This is the body of a 400 W servo motor, 76.5 mm long between two end shields; 20,000 are needed a year. Measured from its front end, it holds a steel stator 56 mm across from 16 to 64 mm, against 3.8 N·m and while warming from 20 to 100 °C. The stator has a key slot 2.7 mm wide and 1.6 mm deep at the top. The shields' spigots are 54.97 mm across in front and 55.89 mm behind. Four M3 tie screws run right through on a 62 mm circle, at 31° from horizontal and every 90°. On the flat top sits a terminal box with M2.5 screws at 62.5 mm, 8 mm either side of centre, and a 5.9 mm wire bush at 68 mm. Mounting screws with 8.5 mm heads must pass along the outside on a 70 mm circle at 45°, within the 61 mm square of the flange.

A constant section with long screw holes suits an extrusion in 6063-T6, sawn and then bored in one holding. The section is a cross of two 61 × 40 mm bars. Its R4 reliefs leave 4.75 mm from each mounting screw's axis, against a head radius of 4.25 mm. Eight 3.4 mm channels are extruded in: four take the tie screws, and the others save about 7.5 g.

The rear bore is 55.92 mm, so the stator is shrunk in by 0.08 mm against a shoulder at 16 mm. Heating by 80 K eases that by about 0.05 mm. A 2.5 mm hole at the top therefore takes a pin that enters the stator's key slot. A spot face 0.6 mm deep seats the pin's head.

The wall is 2.5 mm at the flats and 2.0 mm at the reliefs, with 1.3 mm between the bore and each screw channel. The thin places carry the highest shrink stress, so the fit needs proving on first samples.

CAD program (CadQuery, mm):

```python
"""Housing. z = 0 is its front end; z points to the rear and y points up.

Names that end in _X are distances behind the motor's mounting face, which lies 13 mm in front of that end.
"""

import cadquery as cq

FRAME, LOBE, LOBE_R, RELIEF_R = 61, 40, 2, 4
LEAD_IN = 0.5
EDGE = 0.3
M2 = 2
M2_5 = 2.5
M3 = 3
CLEARANCE = {M2: 2.4, M2_5: 2.9, M3: 3.4}
HOUSING_X = 13
TIE_CIRCLE = 62
TIE_ANGLE = 31
REAR_X = 89.5
HOUSING_L = REAR_X - HOUSING_X
FRONT_BORE = 55
STATOR_BORE = 55.92
PIN_D = 2.5
PIN_X = 74.5
PIN_SINK_D, PIN_SINK = 4.8, 0.6  # a spot face for its head: the pin, 3 long, then enters the key slot by 1.1 and ends 0.5 short of its floor
WIRE_HOLE_D, WIRE_HOLE_X = 6, 81
STACK_X = 29
POWER_BOX_X = 69
POWER_SCREWS = ((6.5, 8), (6.5, -8))


def half_section(points):
    """An outline of (diameter, z) points, to be revolved about z."""
    return cq.Workplane("XZ").polyline([(d / 2, z) for d, z in points]).close()


def frame(length):
    """The cross-shaped frame, with rounded lobes and a relief in each inner corner."""
    lobes = cq.Workplane("XY").box(FRAME, LOBE, length, centered=(True, True, False)).edges("|Z").fillet(LOBE_R)
    inner = cq.selectors.BoxSelector((-LOBE / 2 - 1, -LOBE / 2 - 1, 1), (LOBE / 2 + 1, LOBE / 2 + 1, length - 1))
    return (
        lobes.union(lobes.rotate((0, 0, 0), (0, 0, 1), 90))
        .edges("|Z")
        .edges(inner)
        .fillet(RELIEF_R)
    )


housing = frame(HOUSING_L)

# a screw channel in each corner of each lobe
for angle in (TIE_ANGLE, 90 - TIE_ANGLE):
    housing = housing.cut(
        cq.Workplane("XY").polarArray(TIE_CIRCLE / 2, angle, 360, 4).circle(CLEARANCE[M3] / 2).extrude(HOUSING_L)
    )

shoulder = STACK_X - HOUSING_X
bore = half_section([(0, 0), (FRONT_BORE + 2 * LEAD_IN, 0), (FRONT_BORE, LEAD_IN), (FRONT_BORE, shoulder), (STATOR_BORE, shoulder),
                     (STATOR_BORE, HOUSING_L - LEAD_IN), (STATOR_BORE + 2 * LEAD_IN, HOUSING_L), (0, HOUSING_L)])
housing = housing.cut(bore.revolve(360, (0, 0), (0, 1)))

top = cq.Workplane(cq.Plane(origin=(0, FRAME / 2, 0), xDir=(0, 0, 1), normal=(0, 1, 0)))
housing = (
    housing.copyWorkplane(top)
    .pushPoints([(WIRE_HOLE_X - HOUSING_X, 0)])
    .cskHole(WIRE_HOLE_D, WIRE_HOLE_D + 2 * EDGE, 90, FRAME / 4)
    .pushPoints([(POWER_BOX_X - HOUSING_X + x, y) for x, y in POWER_SCREWS])
    .hole(M2_5, FRAME / 4)
    .pushPoints([(PIN_X - HOUSING_X, 0)])
    .hole(PIN_SINK_D, PIN_SINK)
    .copyWorkplane(top.workplane(offset=-PIN_SINK))
    .pushPoints([(PIN_X - HOUSING_X, 0)])
    .cskHole(PIN_D, PIN_D + 2 * EDGE, 90, FRAME / 4)
)

result = housing
```
